Loose wires come up through the middle of a robot joint, right beside a turning encoder disc. Design the part that keeps them apart and holds the wires' grommet and tie mount.

Datum: the joint's axis and the tops of four M3 posts, z = 0; 0° points to the side port.

- Posts: radius 50, at 45°, 135°, 225° and 315°. More posts screw in from above.
- Disc: 60 mm across, top at z = −1.6; its hub reaches −1.4.
- Grommet: for a 15 mm hole in 1.5 mm sheet, on the axis.
- Tie mount: for a 4 mm hole at radius 13.5, 170°.
- Read head: passes through the plane from 27 mm out, at 270°. Its nose is 12 mm wide there, and it spreads to 23 mm at 31 mm out.
- Solenoid: 12 mm across, passes through at radius 47.5, 90°.
- Plugs: keep x above 35 free for y within ±28.
- Housing: 109 mm bore.

Loads are only the pull of the wires. It is dry inside. 12,000 a year.

A flat plate does the whole job, and at 12,000 a year one stamping tool cuts outline and holes together. I use 5052-H32, 1.5 mm thick, because the grommet snaps into that thickness.

The centre is a 76 mm disc, which overhangs the encoder disc by 8 mm. A straight cut at 35 mm opens it toward the port for the plugs. On the read head's side a notch follows the head's outline 1 mm clear, and the 76 mm disc stays whole on both sides of it. A straight cut at 26 mm would clear the head too, but it runs 4 mm inside the encoder disc's edge, and on each side of the head it leaves a spot up to 2.8 mm deep bare, where a loose wire can rub on the disc. At 90° the edge stays 3.5 mm from the solenoid.

Four arms, 8 mm wide, reach the posts. Their round ends lie at 54 mm, 0.5 mm inside the housing. The 3.2 mm holes let the M3 studs through, and the next posts clamp the plate. Corners have 2 mm radii.

CAD program (CadQuery, mm):

```python
"""Large cover plate."""

import math
import cadquery as cq

COVER = 1.5
POST_HOLE = 3.2
WIRE_HOLE = 15
TIE_R = 13.5
TIE_AT = 170
TIE_HOLE = 4


class LARGE:
    """The sizes of the large joint module that shape this plate."""

    r = 58
    posts, post_r = (45, 135, 225, 315), 50
    socket_row, disc_r, head_at, cover_r = 41, 30, 270, 38


def sin(a):
    return math.sin(math.radians(a))


def cos(a):
    return math.cos(math.radians(a))


def polar(r, a):
    return cq.Vector(r * cos(a), r * sin(a), 0)


def at_head(s, out, across):
    """A point of the read head: out from the disc's rim, and across."""
    return polar(s.disc_r + out, s.head_at) + polar(across, s.head_at + 90)


s = LARGE

notch = [(-4, -6.5), (0, -12.5), (12, -12.5), (12, 12.5), (0, 12.5), (-4, 6.5)]  # round the read head, 1 mm clear once its corners are rounded

piece = (
    cq.Workplane("XY")
    .circle(s.cover_r)
    .extrude(COVER)
    .cut(cq.Workplane("XY").center(s.socket_row - 6 + s.r / 2, 0).rect(s.r, 2 * s.r).extrude(COVER))
    .cut(cq.Workplane("XY").polyline([at_head(s, out, across) for out, across in notch]).close().extrude(COVER))
)
for a in s.posts:
    piece = piece.union(
        cq.Workplane("XY").pushPoints([polar(s.post_r / 2, a)]).slot2D(s.post_r + 8, 8, a).extrude(COVER)
    )

# the outline's sharp corners all lie within the posts' circle
piece = piece.edges("|Z").filter(lambda e: e.Center().Length < s.post_r).fillet(2)

result = (
    piece.faces(">Z")
    .workplane(origin=(0, 0, 0))
    .hole(WIRE_HOLE)
    .pushPoints([polar(TIE_R, TIE_AT)])
    .hole(TIE_HOLE)
    .pushPoints([polar(s.post_r, a) for a in s.posts])
    .hole(POST_HOLE)
)
```
